This part ties four rotor arms together inside a drone's body and carries its power board. Datum: x to the left and y aft from the middle of the rotors, z up from the part's underside, below which a battery slides with 0.4 mm to spare.

- Body posts, for 2.5 mm thread-forming screws: (±41.5, -27), (±41.5, 39), z = 0.
- Arms: flat tongues, 20 wide, at z = 6.5, from x = ±28.5 outward, centred on y = -67 and 63. M3 holes at x = ±41, 4.6 each side of centre, and x = ±32.5 on it.
- Rotors: 16 N up each, at (±191.5, -171) and (±171.5, 171).
- Board: z = 6.5, holes for 2 mm thread-forming screws at (±30, -44), (±30, 42). It sheds heat downward. Its socket, 24 wide, hangs through at y = -45 to -31.5; the battery pushes it forward.
- Roof screws, 2 mm thread-forming: (±39.5, -38), (±39.5, 28), z = 24.5.
- Cables: x within ±23 at y = -58 to -48, and beyond ±38 at y = 43 to 49.5.
- Room: x within ±45, y = -78 to 76.2, and 49 clear of (0, -112).

20,000 a year.

Left and right arms bend the part in opposite senses, and so do front and rear ones, so I let their moments meet in a closed ring beam instead of the body. Between the posts and the rotor that is 16 N x 150 mm = 2.4 N m. The beam is 2.8 thick at its foot and 9.9 high on a 1.6 mm plate. At its front cross-member, where only a narrow strip of plate remains, the section modulus is about 60 mm³, so 40 MPa. A380 yields near 160.

Die casting gives beam, seats and posts in one shot, and the plate spreads the board's heat. Four raised seats bring the tongues to 6.5 and give the M3 threads their depth. Only these twelve holes are drilled and tapped; the others are cored with draft for thread-forming screws.

A collar round the socket takes the battery's push, which would otherwise load solder joints. Short webs tie the tall roof posts to the beam. The underside stays flat for the battery.

The model, in CadQuery:

```python
"""Deck. The arms are screwed to four seats on a ring beam, in which their moments cancel.

Here the part's underside lies at z = 66.5, not at 0; x and y are the brief's.
"""

import math
import cadquery as cq

SIDES = (1, -1)
PILOT = 1.7
CLEAR_25 = 2.8
BOSS = 4.2
DECK_Z, DECK_T = 66.5, 1.6
DECK_PLAN = [(22, -62.5, 3), (37, -77, 2), (44.8, -77, 2), (44.8, 76, 3)]
BEAM_PLAN, BEAM_T, BEAM_TOP = [(28.2, -61.6, 3.4), (28.2, -56.6, 0.5), (37.4, -56.6, 3.4), (37.4, 52.3, 3.4)], 2.8, 78
ARM_SEATS = [[(26, -65.3, 1), (36.7, -76, 1), (44.2, -76, 1.5), (44.2, -54.6, 1), (26, -54.6, 0.5)], [(26, 50.3, 1), (44.2, 50.3, 1), (44.2, 72, 1.5), (26, 72, 1.5)]]
DECK_SCREWS = [(s * 41.5, y) for s in SIDES for y in (-27, 39)]
COVER_POST_Z = 91
DECK_POSTS = [(s * 39.5, y) for s in SIDES for y in (-38, 28)]
DECK_WAYS = [(-23, 23, -58, -47.8), *[(s * 37.8, s * 50, 42.6, 49.9) for s in SIDES]]
POWER_Z = 73
SOCKET_PINS_Y = -35
POWER_SCREWS = [(s * 30, y) for s in SIDES for y in (-44, 42)]
PACK = (-35, 35, -38, 106)
PLUG_W = 24
ARMS = {"front": (191.5, -171, -70), "rear": (171.5, 171, 66)}
CORNERS = [("front", 1), ("front", -1), ("rear", 1), ("rear", -1)]
TONGUE_Z = 73
TONGUE_SHIFT = 3
TONGUE_SCREWS = [(41, -4.6), (41, 4.6), (32.5, 0)]  # M3: x, and y from the tongue's middle


def rect(x0, x1, y0, y1, r=0):
    """An outline is a list of corners (u, v, radius), anticlockwise."""
    (x0, x1), (y0, y1) = sorted((x0, x1)), sorted((y0, y1))
    return [(x0, y0, r), (x1, y0, r), (x1, y1, r), (x0, y1, r)]


def both_sides(half):
    return half + [(-u, v, r) for u, v, r in reversed(half)]


def bends(corners):
    """Each corner with its radius, the ways in and out, and the angle that it turns."""
    points = [cq.Vector(u, v) for u, v, _ in corners]
    for k, point in enumerate(points):
        a, b = (point - points[k - 1]).normalized(), (points[(k + 1) % len(points)] - point).normalized()
        yield point, corners[k][2], a, b, math.atan2(a.cross(b).z, a.dot(b))


def inset(corners, by):
    moved = []
    for point, r, a, b, turn in bends(corners):
        point = point + cq.Vector(-a.y - b.y, a.x + b.x) * (by / (1 + a.dot(b)))
        moved.append((point.x, point.y, max(r - math.copysign(1, turn) * by, 0.2) if r else 0))
    return moved


def outline(corners, z=0):
    wire = cq.Workplane("XY", origin=(0, 0, z))
    for k, (point, r, a, b, turn) in enumerate(bends(corners)):
        back = r * math.tan(abs(turn) / 2)
        start, end = point - a * back, point + b * back
        wire = wire.lineTo(start.x, start.y) if k else wire.moveTo(start.x, start.y)
        if r:
            crown = point + (b - a).normalized() * (r / math.cos(turn / 2) - r)
            wire = wire.threePointArc((crown.x, crown.y), (end.x, end.y))
    return wire.close().val()


def lean(height, angle):
    return abs(height) * math.tan(math.radians(angle))


def prism(corners, z0, z1, draft):
    """The outline at z0, extruded to z1; it narrows on the way by the draft."""
    ends = [outline(corners, z0), outline(inset(corners, lean(z1 - z0, draft)), z1)]
    return cq.Workplane(obj=cq.Solid.makeLoft(ends, True))


def pins(places, d, z0, z1, draft):
    """Bosses or core pins, d across at z0 and narrowing down toward z1."""
    pin = cq.Solid.makeCone(d / 2, d / 2 - lean(z1 - z0, draft), z0 - z1, dir=cq.Vector(0, 0, -1))
    return cq.Workplane("XY", origin=(0, 0, z0)).pushPoints(places).eachpoint(pin, useLocalCoordinates=True)


def tongue_y(end):
    root = ARMS[end][2]
    return root - math.copysign(TONGUE_SHIFT, root)


DECK_TOP = DECK_Z + DECK_T
ARM_FIXINGS = [(s * x, tongue_y(end) + y) for end, s in CORNERS for x, y in TONGUE_SCREWS]
SOCKET_FRONT = PACK[2] - 7
SOCKET_BACK = SOCKET_PINS_Y + 3.5
machined = True

deck = prism(both_sides(DECK_PLAN), DECK_Z, DECK_TOP, 2)
for way in DECK_WAYS:
    deck = deck.cut(prism(rect(*way, 2), DECK_Z - 0.1, DECK_TOP + 0.1, -2))

beam = both_sides(BEAM_PLAN)
deck = deck.union(prism(beam, DECK_TOP, BEAM_TOP, 1.5).cut(prism(inset(beam, BEAM_T), DECK_TOP, BEAM_TOP, -1.5)))
for plan in ARM_SEATS:
    seat = prism(plan, DECK_TOP, TONGUE_Z, 2)
    deck = deck.union(seat).union(seat.mirror("YZ"))
for x, y in DECK_POSTS:
    deck = deck.union(prism(rect(x - math.copysign(3.5, x), x, y - 2.2, y + 2.2), BEAM_TOP, DECK_TOP, -1.5))
deck = deck.union(pins(POWER_SCREWS, BOSS, POWER_Z, DECK_TOP, -2))
deck = deck.union(pins(DECK_POSTS, 4.6, COVER_POST_Z, DECK_TOP, -1.5))

# A collar takes the battery's push off the socket's solder joints
socket = inset(rect(-PLUG_W / 2, PLUG_W / 2, SOCKET_FRONT, SOCKET_BACK), -0.05)
deck = deck.union(prism(inset([(x, y, 0.5) for x, y, _ in socket], -2.2), DECK_TOP, POWER_Z - 1.2, 2))
deck = (
    deck.cut(prism(socket, DECK_Z, POWER_Z, -1.5))
    .cut(pins(POWER_SCREWS, PILOT + 0.15, POWER_Z, POWER_Z - 5, 1))
    .cut(pins(DECK_POSTS, PILOT + 0.15, COVER_POST_Z, COVER_POST_Z - 5.1, 1))
    .cut(pins(DECK_SCREWS, CLEAR_25 + 0.2, DECK_TOP, DECK_Z, 2))
)
if machined:
    deck = deck.cut(
        cq.Workplane("XY", origin=(0, 0, DECK_Z)).pushPoints(ARM_FIXINGS).circle(3 / 2).extrude(TONGUE_Z - DECK_Z)
    )

result = deck
```
